At its inner end a detachable drone wing needs a rib that closes the panel and seats flat on the hull. Datum: leading edge and flat underside at the root; y aft, z up.

The section is 325 mm long and 12.15% thick, flat below. Lined skins take 0.7 mm of it on each side, and a resin bead fills the first 5 mm of the nose.

Through the rib pass a round sleeve, 27 mm across, at (74, 22.4); an oval one, 16.6 x 15.2 mm, at (205, 15); and an electrical plug, 36 x 13 mm, at (165, 15), which is glued in. A latch 19.5 mm wide lies at y 125 in a recess 24 mm wide, above z 28.5, and pulls the rib against the hull with 200 N.

Foam is poured through it ahead of the main spar (y 97) and behind the rear one (y 235); air must escape there too. Two per aircraft, 240 a year.

The 200 N of the latch only press the rib on a flat face, so it can be a plain sheet part. I cut it by laser from 3 mm plywood, which glues well to skins and sleeves once the char is sanded off its edges. Only its outer face and the edges of the latch's notch are varnished, after gluing: the face meets the weather when the wing is off, and the notch always does, because the latch's recess is open above.

Its outline leaves 0.1 mm for glue under the skins. It starts behind the nose bead and stops 13 mm short of the trailing edge, where the section gets too thin to be useful.

The sleeves have 0.3 mm of play for glue: a 27.3 mm hole and a 16.9 x 15.5 mm slot. The large hole leaves less than 2 mm of wood above it, so there the glued sleeve and skin have to bridge the rib. The plug's window is 36.2 x 13.3 mm, and a notch down to z 28.5 clears the latch.

Foam enters by a port of about 18 mm in the nose and one of 10 mm behind the rear spar. Each has a 4 mm vent beside it.

The model, in CadQuery:

```python
"""Root rib."""

import math
import cadquery as cq

SKIN = 0.7
PLY = 3
BOND = 0.1
FACE = 0.5
DIHEDRAL = 1.1
ROOT_CHORD, WING_SWEEP, WING_TAPER = 325, 0.015, 0.089
NOSE_SLOPE = 1.2  # the nose leaves the parting at 50 degrees
UNDERSIDE, NOSE_SHARE, THICKNESS = 0.036, 0.25, 0.1185  # the section is flat behind a quarter of its chord
AILERON = ((722, 62), (1219, 44))  # x and chord at both ends
BEAD = 5
FOAM_PORT = 10
FOAM_VENT = 4
JOINERS = ((74, 22.4, 25), (205, 15, 12))  # y, z, outside
REAR_SLEEVE = (16.6, 15.2)
PLUG_AT = (165, 15)
PLUG_W = 36
PLUG_H = 13
LATCH_Y = 125
LATCH_FLOOR = 28.5
LATCH_W = 24
HINGE_GAP = 0.5


def nose_fill(u):
    return math.sqrt(1 - max(1 - u / NOSE_SHARE, 0) ** 4)


def plan(x):
    """At x along the wing: leading edge, chord, and the straight trailing edge."""
    front, back = WING_SWEEP * x, ROOT_CHORD + (WING_SWEEP - WING_TAPER) * x
    return front, back - front, back


def parting(x, y):
    """The height at which the upper and lower skins meet."""
    return FACE + UNDERSIDE * (plan(x)[2] - y)


def hollow(x, y, up):
    """The inside of the upper (1) or lower (-1) skin: a flat-bottomed section of nearly 12%."""
    front, chord, _ = plan(x)
    u = (y - front) / chord
    height = NOSE_SLOPE * u / math.hypot(1, WING_SWEEP)
    below = UNDERSIDE * (1 - u) * nose_fill(u)
    true = 10 * THICKNESS * (0.2969 * u ** 0.5 - 0.126 * u - 0.3516 * u * u + 0.2843 * u ** 3 - 0.1036 * u ** 4) - below if up > 0 else below
    height = true / (1 + (true / height) ** 4) ** 0.25
    return parting(x, y) + up * chord * height


def top_at(x, y, inset=0.0, up=1):
    """The height of the outside, or of what lies a depth under it."""
    slopes = [(hollow(x + a, y + b, up) - hollow(x - a, y - b, up)) * 5 for a, b in ((0.1, 0), (0, 0.1))]
    return hollow(x, y, up) + up * (FACE - inset) * math.hypot(1, *slopes)


def skin_points(x, up, inset, shares):
    """A surface as (y, z), from nose to trailing edge."""
    front, chord, _ = plan(x)
    return [(front + chord * u, top_at(x, front + chord * u, inset, up)) for u in shares]


def rib_outline(x):
    """The room between the skins, from behind the nose's bead to where it is 3 high."""
    chord = plan(x)[1]
    first, last = (BEAD + BOND) / chord, 1 - 13 / chord
    shares = [(first ** 0.5 + (last ** 0.5 - first ** 0.5) * k / 20) ** 2 for k in range(21)]
    upper = skin_points(x, 1, SKIN + BOND, shares)
    lower = skin_points(x, -1, SKIN + BOND, shares)[::-1]
    parameters = list(range(21))
    return (
        cq.Workplane("YZ")
        .spline(upper, parameters=parameters)
        .lineTo(*lower[0])
        .spline(lower[1:], parameters=parameters, includeCurrent=True)
        .close()
    )


def hinge_y(x):
    """The aileron's hinge line; the rear spar follows it to the root."""
    (x0, c0), (x1, c1) = AILERON
    return plan(x)[2] - c0 - (c1 - c0) * (x - x0) / (x1 - x0)


def rear_spar_y(x):
    return hinge_y(x) - HINGE_GAP - PLY / 2 - BOND


def sleeve_z(k, x):
    """The joiners lie level, so they sink in the rising wing."""
    return JOINERS[k][1] - x * math.tan(math.radians(DIHEDRAL))


def make_rib():
    """The root rib in the wing's y and z, with x = 0 in the middle of its thickness."""
    x = PLY / 2
    nose, tail = plan(x)[0] + 0.12 * plan(x)[1], rear_spar_y(x) + 16
    nose_top, tail_top = top_at(x, nose, SKIN), top_at(x, tail, SKIN)
    latch = (
        cq.Workplane("XY")
        .box(2 * PLY, LATCH_W, 60 - LATCH_FLOOR, centered=(True, True, False))
        .translate((0, LATCH_Y, LATCH_FLOOR))
    )
    return (
        rib_outline(x + PLY / 2)
        .pushPoints([PLUG_AT])
        .rect(PLUG_W + 2 * BOND, PLUG_H + 0.3)
        # the fill ports, each with a vent beside it
        .pushPoints([(nose, nose_top / 2 + 1)])
        .circle(0.55 * nose_top / 2)
        .pushPoints([(tail, (tail_top + SKIN) / 2)])
        .circle(FOAM_PORT / 2)
        .pushPoints([(y, parting(x, y) + 2) for y in (nose - 20, tail + 25)])
        .circle(FOAM_VENT / 2)
        # the joiners' sleeves
        .pushPoints([(JOINERS[0][0], sleeve_z(0, x))])
        .circle((JOINERS[0][2] + 2.3) / 2)
        .pushPoints([(JOINERS[1][0], sleeve_z(1, x))])
        .slot2D(REAR_SLEEVE[0] + 0.3, REAR_SLEEVE[1] + 0.3)
        .extrude(PLY / 2, both=True)
        .cut(latch)
    )


result = make_rib()
```
